- Two jobs: show the angle of a rotary holder to 10 degrees or better, and keep its hub in place.
- Datum: rotary axis; z = 0 on the front face of the gate leaf that carries the dial.
- Hub: a 32 mm flange lies flush in the leaf at z = 0, and a 26 mm neck comes out through the dial and turns.
- A wave washer, 26.6 × 31.6 mm, sits on the flange. It presses with 100 N at a height of 1.0 mm.
- Leaf: two M2 threads, 21 mm either side of the axis.
- A jaw turns with the hub at z = 3.8; its corners reach a radius of 16 mm, 52.5 degrees from the holder's length.
- Hand-set, in a laboratory. 300 a year.

A ring round a hub is lathe work, so the dial is turned from 6061-T6, engraved and anodised.

The bore is 26.2 mm, which clears the neck by 0.1 mm all round. A recess from behind, 32.4 mm across and 1 mm deep, holds the wave washer at the height where it gives 100 N. At 3.5 mm thick, the dial keeps 2.5 mm of metal over that recess and passes 0.3 mm under the jaw. Two countersunk M2 screws share the washer's 100 N, 50 N each, and their heads stay out of the jaw's way.

Engraved marks stand every 5 degrees, 72 in all, and every third is longer. They start at a radius of 14.5 mm and end at 16.5 or 18 mm, so the jaw's corner at 16 mm passes right over them and serves as the pointer. The outside is 50 mm, which leaves 4 mm beyond the screw centres, with a 0.8 mm chamfer.

Marks alone would show only a change of angle, not the angle, for the 24 long ones look alike. Counted from the line of the screws, they would also leave the jaw's corner midway between two marks when the holder is in line with the screws. So all the marks are turned by 7.5 degrees, which puts a long one under the corner there. That mark is engraved 0, and 90, 180 and 270 follow counter-clockwise from it, 2.5 mm high, between radii of 19 and 21.5 mm. The screws would also take the dial half a turn round, so it is fitted with its 0 on the side of the gate's hinge.

The jaw has two such corners, and the wrong one reads 75 degrees off. Its designer is asked for a dot of paint, 2 mm across, on the jaw's outer side by the corner to read: the right-hand one, seen from the front with the jaw below the hub.

CAD program (CadQuery, mm):

```python
"""Dial. Its z axis is the rotary axis; the leaf's front face, z = 0 in the brief, is at z = 11.7 here."""

import cadquery as cq

CLEAR = {2: 2.4, 2.5: 2.9, 3: 3.4}
SUNK_HEAD = {2: 4.5, 3: 6.7}
TICK_DEPTH = 0.15
GATE_T = 11.7
DIAL_D, DIAL_T, DIAL_EDGE, DIAL_SCREW_R, DIAL_TICKS, DIAL_TICK_R = 50, 3.5, 0.8, 21, 72, (14.5, 16.5, 18)
HUB_D = 26
DIAL_BORE = HUB_D + 0.2
WAVE_SEAT = (32.4, 1)
DIAL_ZERO = -52.5  # the jaw's corner stands here when the holder is in line with the screws
FIGURE_R, FIGURE_H, FIGURE_PITCH = 19, 2.5, 1.925
# Each figure is a path in a cell that is one step wide and two high.
FIGURES = {"0": [(0, 0), (1, 0), (1, 2), (0, 2), (0, 0)], "1": [(0.5, 0), (0.5, 2)], "2": [(0, 2), (1, 2), (1, 1), (0, 1), (0, 0), (1, 0)],
           "7": [(0, 2), (1, 2), (1, 0)], "8": [(1, 1), (0, 1), (0, 2), (1, 2), (1, 0), (0, 0), (0, 1)], "9": [(0, 0), (1, 0), (1, 2), (0, 2), (0, 1), (1, 1)]}

face = GATE_T + DIAL_T


def turned(profile):
    """A profile of (diameter, z) points, turned about z."""
    return cq.Workplane("XZ").polyline([(d / 2, z) for d, z in profile]).close().revolve(360, (0, 0), (0, 1))


def grooves(length, start, count):
    """V-grooves that run outward from the marks' inner circle, evenly spaced from the start angle."""
    vee = (
        cq.Workplane("YZ")
        .polyline([(0, -TICK_DEPTH), (2 * TICK_DEPTH, TICK_DEPTH), (-2 * TICK_DEPTH, TICK_DEPTH)])
        .close()
        .extrude(length)
    )
    return (
        cq.Workplane("XY", origin=(0, 0, face))
        .polarArray(DIAL_TICK_R[0], start, 360, count)
        .eachpoint(vee.val(), useLocalCoordinates=True)
    )


def number(text, a):
    """A number outside the marks at angle a, its head outward, in strokes as wide as the marks."""
    width = 2 * TICK_DEPTH
    step = (FIGURE_H - width) / 2
    strokes = cq.Sketch()
    for k, figure in enumerate(text):
        middle = (k - (len(text) - 1) / 2) * FIGURE_PITCH
        path = [(middle + (x - 0.5) * step, FIGURE_R + width / 2 + y * step) for x, y in FIGURES[figure]]
        for (x1, y1), (x2, y2) in zip(path, path[1:]):
            strokes = (
                strokes.push([((x1 + x2) / 2, (y1 + y2) / 2)])
                .rect(abs(x2 - x1) + width, abs(y2 - y1) + width)
                .reset()
            )
    return (
        cq.Workplane("XY", origin=(0, 0, face))
        .transformed(rotate=(0, 0, a - 90))
        .placeSketch(strokes.clean())
        .extrude(-TICK_DEPTH)
    )


dial = turned([(DIAL_BORE, GATE_T), (DIAL_D, GATE_T), (DIAL_D, face - DIAL_EDGE), (DIAL_D - 2 * DIAL_EDGE, face), (DIAL_BORE, face)])
seat_d, seat_depth = WAVE_SEAT
dial = dial.cut(cq.Workplane("XY", origin=(0, 0, GATE_T)).circle(seat_d / 2).extrude(seat_depth))
dial = (
    dial.faces(">Z")
    .workplane(origin=(0, 0, face))
    .pushPoints([(-DIAL_SCREW_R, 0), (DIAL_SCREW_R, 0)])
    .cskHole(CLEAR[2], SUNK_HEAD[2] + 0.1, 90)
)

# Every third mark is long.
for i in range(3):
    length = DIAL_TICK_R[1 if i else 2] - DIAL_TICK_R[0]
    dial = dial.cut(grooves(length, DIAL_ZERO + i * 360 / DIAL_TICKS, DIAL_TICKS // 3))

for quarter in range(4):
    dial = dial.cut(number(str(90 * quarter), DIAL_ZERO + 90 * quarter))

result = dial
```
